Design the forearm of a classroom robot arm. It swings on the elbow, houses the gripper's drive and carries the hand. Distances are forward from the elbow axis; y runs along that axis.

- Upper arm's end: body from y = −15 to 15, with a 5 mm peg to y = 17. The nearest 4.5 mm is its servo's tower, 11.8 mm across, from which the 4.8 mm shaft stands out to y = −19. The end sweeps a radius of 13.5 mm. The upper arm is 16.6 mm wide, and the elbow folds until 60° is left between the two arms. The forearm must go on and off by hand.
- Elbow horn: 7 mm hub, arm from y = −18.6 to −20.2 and 14.2 mm to its tip centre, pointing forward. It turns the forearm with 0.05 N m, 0.216 at stall.
- Gripper drive, crosswise: shaft toward −y at 42.5 mm, case 22.8 × 12.2 mm with its middle at 37 mm, flange underside at y = −10.2, 18.5 mm deep behind it.
- Its flat lead returns along the underside to the elbow. It is threaded plug first; the plug is 7.6 × 2.5 mm and 14 mm long.
- Hand: back face 22.6 × 15.2 mm at 82.3 mm, two 2 mm screws at y = ±5.5, entering 6.4 mm.
- As light as practical. Yearly need: 400.

The fork has to spring over a peg, so the part is printed in PLA on its back, with the layers running along the cheeks. They are 3.5 mm thick and 31 mm apart, which leaves 0.5 mm a side. The far cheek has a blind socket behind a ramp and a 0.8 mm barb.

The horn stands 1.2 mm proud of the near cheek, so a bead of that height runs round its hub and along both its sides. Ribs 0.1 mm tight at hub and tip take up its play. Those at the hub are only 1.2 mm long, so that pressing the horn in doesn't split the layers.

A box 20.4 mm wide and 15.6 mm high holds the drive in a blind pocket. Its ribs are on the upright end walls, because the pocket's roof prints on support and stands 0.2 mm further off.

Ahead of the box a through opening saves weight and lets the lead down to two loops underneath. The yoke is rounded by 3 mm where the lead bends over it. The end flares to the hand's width.

CAD program (FreeCAD, mm):

```python
"""Forearm. The origin is on the elbow axis and forward is -x, so the brief's distances are negative here. z is up; the top face lies on the print bed."""

import math
import FreeCAD as App
import Part
from FreeCAD import Vector

LEAN = 9.5
DROOP = 10.5
GRIP_SERVO_X = -42.5
WRIST_X = -82.3
SERVO_L, SERVO_W, SERVO_DEPTH, SERVO_MID = 22.8, 12.2, 18.5, 5.5
CASE_TOP = 5.5
TOWER_D = 11.8
TOWER_TOP = 10
LEAD_W = 4.2
HUB_D = 7
HORN_FOOT = 13.6
HORN_L = 14.2
HORN_TIP_D = 4
POCKET_PLAY, RECESS_PLAY, RUN_PLAY, LEAD_IN, ROOF_PLAY = 0.3, 0.15, 0.3, 0.5, 0.2
POCKET_DEPTH = SERVO_DEPTH + 0.1  # leaves 0.1 behind the case
RIB_R, RIB_L, CASE_GRIP, HORN_GRIP = 0.6, 15, 0.1, 0.1
HUB_RIB_L = 1.2  # short, so that a thumb presses the horn's hub in and it doesn't split the cheek between its layers
SIDE_RIBS_X, END_RIBS_Y, TIP_RIBS_X = 9, 4.5, 12  # near a case's corners, from its middle; near a horn's tip, from its hub
PILOT = 1.6
PEG_D = 5
PEG_L = 2
PEG_BARB = 0.8
RAMP_X = (3.4, 7.6)
HUB_Y = -17.3  # the middle of a horn's hub in its fork
SWING_X, SWING = 2, -38  # a fork goes on aslant over the shaft and swings shut about a line along the upper arm
EAR_W = 20.6
FORK_HALF = 15.5  # inner faces of the cheeks
ARM_NEAR, ARM_FAR = -5, 15
END_PLAY = FORK_HALF + ARM_NEAR - TOWER_TOP  # between a servo's tower and its fork
LEAD_SLOT_W = 5
FORE_H, WAIST_HALF, BOX_HALF, WRIST_HALF = 15.6, 9, 10.2, 11.3
CHEEK_OUT, FORK_X, YOKE_X, BOX_X, FLARE_X = 19, -16.5, -19.5, -54.5, (-73.5, -77.5)
OPENING_X, OPENING_HALF = (-72, -56.5), 7.2
BEAD_W, BEAD_H = 2.8, 1.2
FORE_LOOPS_X, FORE_LOOP_W, FORE_LOOP_DROP, FORE_LOOP_WALL, YOKE_ROUND = (-52.5, -23.5), 4, 5.6, 2.4, 3
PALM_BACK = 3.6
PALM_SCREW_Y = 5.5
PALM_SCREW_L = 10
CORE_D = 1.2
ORIGIN, Y_AXIS, Z_AXIS = Vector(0, 0, 0), Vector(0, 1, 0), Vector(0, 0, 1)


def side(y):
    """A sketch plane across the arm: it shows x and z, and faces the horns' side."""
    return App.Placement(Vector(0, y, 0), App.Rotation(Vector(1, 0, 0), 90))


def prism(corners, bottom, top):
    """An upright prism between two heights. A corner is x, y and, if it is rounded, its radius."""
    points = [Vector(c[0], c[1], bottom) for c in corners]
    bends = []
    for i, corner in enumerate(corners):
        p = points[i]
        if len(corner) < 3 or not corner[2]:
            bends.append((p,))
            continue
        radius = corner[2]
        before = (points[i - 1] - p).normalize()
        after = (points[(i + 1) % len(points)] - p).normalize()
        angle = before.getAngle(after) / 2
        reach = radius / math.tan(angle)
        middle = p + (before + after).normalize() * (radius / math.sin(angle) - radius)
        bends.append((p + before * reach, middle, p + after * reach))
    edges = []
    for i, bend in enumerate(bends):
        edges.append(Part.LineSegment(bends[i - 1][-1], bend[0]).toShape())
        if len(bend) == 3:
            edges.append(Part.Arc(*bend).toShape())
    return Part.Face(Part.Wire(edges)).extrude(Vector(0, 0, top - bottom))


def horn_outline(more=0.0, arm=0):
    """The outline of a horn about its hub, grown by more."""
    hub, tip = HUB_D / 2 + more, HORN_TIP_D / 2 + more
    slope = math.acos((hub - tip) / HORN_L)
    end = Vector(HORN_L, 0, 0)
    a, b = (Vector(math.cos(slope), s * math.sin(slope), 0) for s in (-1, 1))
    outline = Part.Wire([
        Part.Arc(b * hub, Vector(-hub, 0, 0), a * hub).toShape(),
        Part.LineSegment(a * hub, end + a * tip).toShape(),
        Part.Arc(end + a * tip, end + Vector(tip, 0, 0), end + b * tip).toShape(),
        Part.LineSegment(end + b * tip, b * hub).toShape(),
    ])
    return outline.rotated(ORIGIN, Z_AXIS, arm)


def horn_recess(arm):
    """The seat of a single horn, with a rib on each flank near its tip."""
    recess = Part.Face(horn_outline(RECESS_PLAY, arm)).extrude(Vector(0, 0, HORN_FOOT))
    flank = (HUB_D - (HUB_D - HORN_TIP_D) * TIP_RIBS_X / HORN_L) / 2
    turn = App.Rotation(Z_AXIS, arm)
    for s in (-1, 1):
        rib = turn.multVec(Vector(TIP_RIBS_X, s * (flank - HORN_GRIP + RIB_R), 0))
        recess = recess.cut(Part.makeCylinder(RIB_R, HORN_FOOT, rib))
    return recess


def servo_pocket(ribs=None):
    """The room for a servo below its flange, with a lead-in. Four ribs, on the "sides" or the "ends", hold a servo that has no screws; without them the pocket is longer by the lead."""
    length, width = SERVO_L + (POCKET_PLAY if ribs else CORE_D), SERVO_W + POCKET_PLAY
    room = Part.makeBox(length, width, POCKET_DEPTH, Vector(SERVO_MID - length / 2, -width / 2, -POCKET_DEPTH))
    mouth = [
        Part.makePolygon([
            Vector(SERVO_MID + i * (length / 2 + more), j * (width / 2 + more), more - 0.3)
            for i, j in ((-1, -1), (1, -1), (1, 1), (-1, 1), (-1, -1))
        ])
        for more in (0, 0.3)
    ]
    room = room.fuse(Part.makeLoft(mouth, True, True)).removeSplitter()
    if ribs:
        off = 2 * (RIB_R - CASE_GRIP)
        along, across = {"sides": (2 * SIDE_RIBS_X, SERVO_W + off), "ends": (SERVO_L + off, 2 * END_RIBS_Y)}[ribs]
        for i in (-1, 1):
            for j in (-1, 1):
                x, y = SERVO_MID + i * along / 2, j * across / 2
                rib = Part.makeCylinder(RIB_R, RIB_L, Vector(x, y, -POCKET_DEPTH))
                point = Part.makeCone(RIB_R, RIB_R / 3, 2, Vector(x, y, RIB_L - POCKET_DEPTH))
                room = room.cut(rib).cut(point)
        # A groove lets the lead slide in beside the case
        x = SERVO_MID - length / 2
        groove = prism([(x, -LEAD_W / 2 - CORE_D), (x, LEAD_W / 2 + CORE_D), (x - CORE_D, LEAD_W / 2), (x - CORE_D, -LEAD_W / 2)], -POCKET_DEPTH, 0)
        room = room.fuse(groove).removeSplitter()
    return room


def fork_cuts():
    """What a fork lacks about its axis: the hub's ribbed seat, room for the servo's tower as it swings in, and the peg's socket with its ramp."""
    peg_end = ARM_FAR + PEG_L
    foot = HORN_FOOT - ARM_NEAR
    seat = Part.makeCylinder(HUB_D / 2 + RECESS_PLAY, foot)
    rib_at = HUB_D / 2 - HORN_GRIP + RIB_R
    for angle in (45, 135, 225, 315):
        x, y = rib_at * math.cos(math.radians(angle)), rib_at * math.sin(math.radians(angle))
        seat = seat.cut(Part.makeCylinder(RIB_R, HUB_RIB_L, Vector(x, y, foot - HUB_RIB_L)))
    seat = seat.fuse(Part.makeCone(HUB_D / 2 - HORN_GRIP - 0.05, HUB_D / 2 + 0.1, LEAD_IN, Vector(0, 0, foot - LEAD_IN)))
    seat = seat.transformed(side(0).toMatrix())
    towers = []
    for angle, push in ((SWING, 0), (SWING / 2, END_PLAY)):
        tower = Part.makeCylinder(TOWER_D / 2 + RUN_PLAY - push / 2, TOWER_TOP - CASE_TOP, Vector(-SWING_X, ARM_NEAR - TOWER_TOP - HUB_Y, 0), Y_AXIS)
        towers.append(tower.rotated(ORIGIN, Z_AXIS, angle).translated(Vector(SWING_X, HUB_Y - push, 0)))
    peg_r = (PEG_D + RUN_PLAY) / 2
    socket = Part.makeCylinder(peg_r, peg_end + RUN_PLAY).transformed(side(peg_end + RUN_PLAY).toMatrix())
    ramp = prism([(0, ARM_FAR), (EAR_W, ARM_FAR), (EAR_W, peg_end), (RAMP_X[1], peg_end), (RAMP_X[0], peg_end - PEG_BARB), (0, peg_end - PEG_BARB)], -peg_r, peg_r)
    return seat.multiFuse(towers + [socket, ramp]).removeSplitter()


GRIP_SEAT = App.Placement(Vector(GRIP_SERVO_X, -BOX_HALF, 0), App.Rotation(Vector(1, 0, 0), 90))

pocket, cuts = servo_pocket("ends"), fork_cuts()
recess, bead = horn_recess(180), [horn_outline(BEAD_W - less, 180) for less in (0, 1.25 * BEAD_H)]
half = FORE_H / 2

# Plan: fork, servo box, waist, flared wrist
edge = [(FORE_H, CHEEK_OUT, 0), (YOKE_X, CHEEK_OUT, 2), (YOKE_X, BOX_HALF, 1.2), (BOX_X, BOX_HALF, 3), (BOX_X - 3, WAIST_HALF, 3), (FLARE_X[0], WAIST_HALF, 3), (FLARE_X[1], WRIST_HALF, 3), (WRIST_X, WRIST_HALF, 0)]
plan = prism(edge + [(x, -y, r) for x, y, r in reversed(edge)], -FORE_H, FORE_H)

# Round cheeks, with a flat at 45 degrees toward the face that lies on the print bed
flat = Vector(half * math.cos(math.pi / 4), half * math.sin(math.pi / 4), 0)
cheek = Part.Arc(Vector(0, -half, 0), Vector(half, 0, 0), flat).toShape()
rest = Part.makePolygon([flat, Vector(half * math.tan(math.pi / 8), half, 0), Vector(2 * WRIST_X, half, 0), Vector(2 * WRIST_X, -half, 0), Vector(0, -half, 0)])
profile = Part.Face(Part.Wire([cheek] + rest.Edges)).extrude(Vector(0, 0, 4 * CHEEK_OUT))
fore = plan.common(profile.transformed(side(2 * CHEEK_OUT).toMatrix()))
rims = [e for e in fore.Edges if abs(e.CenterOfMass.y) > WAIST_HALF - 0.1 and (abs(abs(e.CenterOfMass.z) - half) < 0.01 or e.CenterOfMass.x > 0)]
fore = fore.makeFillet(0.8, rims)

fork_end = -4 * FORK_X / 2
gap = prism([(FORK_X, -FORK_HALF, 1.5), (fork_end, -FORK_HALF, 1.5), (fork_end, FORK_HALF, 1.5), (FORK_X, FORK_HALF, 1.5)], -FORE_H, FORE_H)
opening = prism([(x, y, 0.8) for x, y in ((OPENING_X[0], -OPENING_HALF), (OPENING_X[1], -OPENING_HALF), (OPENING_X[1], OPENING_HALF), (OPENING_X[0], OPENING_HALF))], -FORE_H, FORE_H)
fore = fore.cut(gap).cut(opening)

# Near cheek: a bead on both sides of the horn and round its hub, running out at the tip
sections = [outline.transformed(side(y).toMatrix()) for y, outline in zip((-CHEEK_OUT, -CHEEK_OUT - BEAD_H), bead)]
ridge = Part.makeLoft(sections, True, True)
ridge = ridge.makeFillet(1.2, [e for e in ridge.Edges if e.CenterOfMass.y < -CHEEK_OUT - BEAD_H + 0.01])
x, y = -HORN_L - 1.5, -CHEEK_OUT
run_out = prism([(x, y), (x - BEAD_W - 1, y), (x - BEAD_W - 1, y - 2 * BEAD_H), (x + 4, y - 2 * BEAD_H)], -half, half)
fore = fore.fuse(ridge.cut(run_out)).removeSplitter()
fore = fore.cut(recess.transformed(side(ARM_NEAR - HORN_FOOT).toMatrix()))
fore = fore.cut(cuts.rotated(ORIGIN, Y_AXIS, LEAN + DROOP))

# A lead-in for the shaft, inside the near cheek's end
lead_in = Part.makeBox(3.6, 3.6, FORE_H, Vector(-1.8, -1.8, -half)).rotated(ORIGIN, Z_AXIS, 45)
lead_in = lead_in.translated(Vector(half + 0.3, -FORK_HALF, 0))
fore = fore.cut(lead_in.rotated(ORIGIN, Y_AXIS, LEAN + DROOP))

# The yoke is rounded where the gripper's lead bends over it, which leaves 3 to the upper arm with the elbow folded
c = Vector(FORK_X - YOKE_ROUND, YOKE_ROUND - half, 0)
start, end = c + Vector(YOKE_ROUND, 0, 0), c + Vector(0, -YOKE_ROUND, 0)
middle = c + Vector(math.cos(math.pi / 4), -math.sin(math.pi / 4), 0) * YOKE_ROUND
rest = Part.makePolygon([end, c + Vector(0, -YOKE_ROUND - 1, 0), c + Vector(YOKE_ROUND + 1, -YOKE_ROUND - 1, 0), c + Vector(YOKE_ROUND + 1, 0, 0), start])
corner = Part.Face(Part.Wire([Part.Arc(start, middle, end).toShape()] + rest.Edges)).extrude(Vector(0, 0, 2 * WAIST_HALF))
fore = fore.cut(corner.transformed(side(WAIST_HALF).toMatrix()))

# Cable loops underneath
inner, low, floor = WAIST_HALF - FORE_LOOP_WALL, -half - FORE_LOOP_DROP, -half - FORE_LOOP_DROP + FORE_LOOP_WALL
loop = prism([(WAIST_HALF, -half), (WAIST_HALF, low, 4), (-WAIST_HALF, low, 4), (-WAIST_HALF, -half), (-inner, -half), (-inner, floor, 1.6), (inner, floor, 1.6), (inner, -half)], -FORE_LOOP_W / 2, FORE_LOOP_W / 2)
for x in FORE_LOOPS_X:
    across = App.Placement(Vector(x, 0, 0), App.Rotation(Vector(1, 1, 1), 120))
    fore = fore.fuse(loop.transformed(across.toMatrix()))
fore = fore.removeSplitter()

# The servo's pocket; its lower wall is printed on support, and stands further off the case
fore = fore.cut(pocket.transformed(GRIP_SEAT.toMatrix()))
length = SERVO_L + POCKET_PLAY
roof = Part.makeBox(length, 2 * ROOF_PLAY, POCKET_DEPTH, Vector(SERVO_MID - length / 2, -(SERVO_W + POCKET_PLAY) / 2 - ROOF_PLAY, -POCKET_DEPTH))
fore = fore.cut(roof.transformed(GRIP_SEAT.toMatrix()))

# The lead's way from the pocket to the opening and the underside
x, y = OPENING_X[1] - 1, OPENING_HALF - 0.8 - 8.4
fore = fore.cut(Part.makeBox(FORE_LOOPS_X[0] - OPENING_X[1] + 2, 8.4, half + LEAD_SLOT_W / 2, Vector(x, y, -half)))
fore = fore.cut(Part.makeBox(GRIP_SERVO_X - OPENING_X[1], 8.4, LEAD_SLOT_W, Vector(x, y, -LEAD_SLOT_W / 2)))

# Pilots for the palm's screws
for y in (-PALM_SCREW_Y, PALM_SCREW_Y):
    fore = fore.cut(Part.makeCylinder(PILOT / 2, PALM_SCREW_L - PALM_BACK + 1.5, Vector(WRIST_X, y, 0), Vector(1, 0, 0)))

result = fore.removeSplitter()
Part.show(result)
```
